Seven of these, one every 18.8 mm, guide a bare tantalum heating wire up and down round a crucible in a vacuum furnace. About the furnace axis, the 0.7 mm wire makes 24 parallel runs at 17 mm radius, every 15° from 7.5°, and three 2 mm rods at 19.8 mm radius (45, 165 and 285°) locate the ring between tube spacers 2.8 mm across. The crucible inside is 30 mm wide and is drawn out past the ring; the shield outside has a 44.2 mm bore. The wire reaches 1,300 °C with up to 40 V across it, and each run slides about 1 mm as it heats. The pressure is 1e-10 mbar, and at 60 furnaces a year we need 420.

The ring must insulate bare wire at 1,300 °C without fouling the vacuum. Pyrolytic boron nitride does both. It is vapour deposited as a washer 0.8 mm thick and then diamond-drilled.

**Width.** The 31 mm bore leaves 0.5 mm round the crucible, and the 43.4 mm outside leaves 0.4 mm to the shield. If the furnace is laid level, the ring soon rests on the shield and the rods bend little further.

**Wire holes.** There are 24 of 1 mm for the 0.7 mm wire, so the runs slide as they grow and don't buckle between rings. Neighbouring holes have 3.4 mm of ceramic between them, and 1 mm remains to the bore.

**Rod holes.** Three of 2.2 mm fit loosely on the rods. Each lies midway between two runs, which leaves 2.1 mm of ceramic to the nearest wire hole and keeps the straight runs as far as possible from the earthed spacers.

One pattern serves all seven places.

CAD program (FreeCAD, mm):

```python
"""Heater ring."""

from math import cos, radians, sin

import FreeCAD as App
import Part
from FreeCAD import Vector

POWER_ANGLE = 105
STRUT_ANGLE = POWER_ANGLE + 180
WIRE_HOLE = 1
WIRE_R = 17
RUNS = 24
RING_D = 43.4
RING_BORE = 31
PBN = 0.8
ROD_HOLE = 2.2
ROD_R = 19.8
FIRST_RUN = POWER_ANGLE + 180 / RUNS
ROD_ANGLES = [STRUT_ANGLE + a for a in (-120, 0, 120)]


def polar(r, *angles):
    return [Vector(r * cos(radians(a)), r * sin(radians(a)), 0) for a in angles]


def hole(d, p=Vector(0, 0, 0)):
    return Part.makeCylinder(d / 2, PBN + 2, p - Vector(0, 0, 1))


wire_angles = [FIRST_RUN + i * 360 / RUNS for i in range(RUNS)]

holes = [hole(RING_BORE)]
holes += [hole(WIRE_HOLE, p) for p in polar(WIRE_R, *wire_angles)]
holes += [hole(ROD_HOLE, p) for p in polar(ROD_R, *ROD_ANGLES)]

ring = Part.makeCylinder(RING_D / 2, PBN).cut(holes)

result = ring
Part.show(result)
```
